Three pins of a five-pin mains inlet are fixed; the other two sit in a rotor that reverses the motor. This carrier supports them all from below. Datum: inlet axis, lid face at z = 0.

- It is clamped between the lid and the inlet's bosses, which end at z = 7.1, by 2.9 mm screws at radius 19 mm and -18, 54, 126 and 198 degrees. The bore around it is 46.6 mm. The lid is open below it to radius 22.3 mm, save for an ear under each screw, which reaches in to radius 14.8 mm.
- Two pins at (±12.6, 4.1): 6.5 mm across, lower ends at z = 0.1. Wires enter from below, M3 screws from the outer sides at z = 3.1.
- Earth pin at (0, 13.25): 6.5 mm, with an 8.5 mm collar above z = 7.1.
- Rotor at (0, -10.7): 22.6 mm body, 25.2 mm flange above z = 7.1. Its lug, 2.4 mm wide, reaches radius 14.6 mm and z = 8.5, just under the inlet's socket at z = 8.7; it may turn 180 degrees, passing +y.
- 40 N down on any pin.
- 400 V: insulating, self-extinguishing.
- 50,000 a year.

Every push of the coupler ends in this piece, so each pin needs a firm stop, while its terminal stays open to wire and screwdriver. I mould it in PA6 V0, which insulates and gives a little round a pressed-in pin.

A 2 mm plate, 46.4 mm across, fills the bore. Four hollow columns stand on the lid, so the screws clamp through solid plastic.

The two phase-size pins stand in pockets that are 6.45 mm at the mouth and narrow downward, so they are tight all the way. A 3.5 mm window admits each terminal screw and lets the narrow end spring. The ledge below has a 4.5 mm hole for the wire. About 10 mm² of it carries the pin: 40 / 10 = 4 MPa. The earth pin's collar simply rests on the plate.

The rotor turns in a 23 mm hole, with its flange on the edge. Two stops, 2.4 mm square, sit 2.4 mm in front of its axis. With half a lug and half a stop in between, the travel is exactly 180 degrees.

CAD program (CadQuery, mm):

```python
"""Pin carrier. The lid face, z = 0 in the brief, lies at z = 58.5 here (DISC_TOP)."""

from math import cos, radians, sin, tan
import cadquery as cq

DRAFT = 0.6
PLAY, PRESS = 0.2, 0.1
CLEAR = 3.2
BOSS = 5.8
DISC_TOP = 58.5
PIN_CIRCLE = 26.5
PIN_D = 5
NECK_BORE = 46.6
COLLAR_STEP = 1.5
TAIL_L = 12
TAIL_D = PIN_D + COLLAR_STEP
POCKET_MOUTH = TAIL_D - PRESS / 2
GRUB_D = 3
SLEEVE_WALL, SLEEVE_END, WIRE_ENTRY = 1.4, 57.1, 4.5
PLATE_UNDER, PLATE_TOP, SOCKET_MOUTH, COLLAR_TOP = 63.6, 65.6, 67.2, 70.6
ROTOR_D = 22.4
ROTOR_FLANGE = 25.2
LUG_W = 2.4


def polar(r, angle):
    return r * cos(radians(angle)), r * sin(radians(angle))


PINS = {net: polar(PIN_CIRCLE / 2, 90 + 72 * k) for k, net in enumerate(["PE", "L1", "L2", "L3", "N"])}
FIXED_PINS = [PINS[net] for net in ("PE", "L1", "N")]
ROTOR_AT = (0, PINS["L2"][1])
EAR_ANGLES = (-18, 54, 126, 198)
INLET_SCREWS = [polar(19, angle) for angle in EAR_ANGLES]


def block(w, h, z0, z1, at, taper=DRAFT):
    """Rectangles at z0, narrowing by the draft toward z1."""
    return cq.Workplane("XY", origin=(0, 0, z0)).pushPoints(at).rect(w, h).extrude(z1 - z0, taper=taper)


def post(d, z0, z1, at=((0, 0),)):
    """Circles at z0, narrowing by the draft toward z1."""
    height = abs(z1 - z0)
    way = cq.Vector(0, 0, 1 if z1 > z0 else -1)
    cone = cq.Solid.makeCone(d / 2, d / 2 - height * tan(radians(DRAFT)), height, cq.Vector(0, 0, 0), way)
    return cq.Workplane("XY", origin=(0, 0, z0)).pushPoints(at).eachpoint(lambda loc: cone.moved(loc))


def hole(d, z0, z1, at):
    return cq.Workplane("XY", origin=(0, 0, z0)).pushPoints(at).circle(d / 2).extrude(z1 - z0)


def outward(x):
    return 1 if x > 0 else -1


def terminal_pockets(body, top, window, at):
    """Each pin stands on a ledge, which takes the coupler's push; its wire enters from below, its screw by a window."""
    windows = [(x + outward(x) * TAIL_D / 2, y) for x, y in at]
    return (
        body
        .cut(post(POCKET_MOUTH, top, COLLAR_TOP - TAIL_L, at))  # tight throughout; the window lets its narrow end spring
        .cut(hole(WIRE_ENTRY, SLEEVE_END, top, at))
        .cut(block(TAIL_D, GRUB_D + 0.5, SLEEVE_END, window, windows))
    )


stops = [(i * (ROTOR_FLANGE / 2 + 1.5), ROTOR_AT[1] - LUG_W) for i in (-1, 1)]
carrier = (
    post(NECK_BORE - PLAY, PLATE_TOP, PLATE_UNDER)
    .union(post(TAIL_D + 2 * SLEEVE_WALL, PLATE_UNDER, SLEEVE_END, FIXED_PINS[1:]))
    .union(post(BOSS + 0.4, PLATE_UNDER, DISC_TOP, INLET_SCREWS))
    .union(block(LUG_W, LUG_W, PLATE_TOP, SOCKET_MOUTH - PLAY, stops, 0))
)
carrier = terminal_pockets(carrier, PLATE_TOP, PLATE_UNDER, FIXED_PINS[1:])
carrier = (
    carrier
    .cut(hole(TAIL_D - PRESS, PLATE_UNDER, PLATE_TOP, FIXED_PINS[:1]))
    .cut(hole(CLEAR, DISC_TOP, PLATE_TOP, INLET_SCREWS))
    .cut(hole(ROTOR_D + 3 * PLAY, PLATE_UNDER, PLATE_TOP, [ROTOR_AT]))
)

result = carrier
```
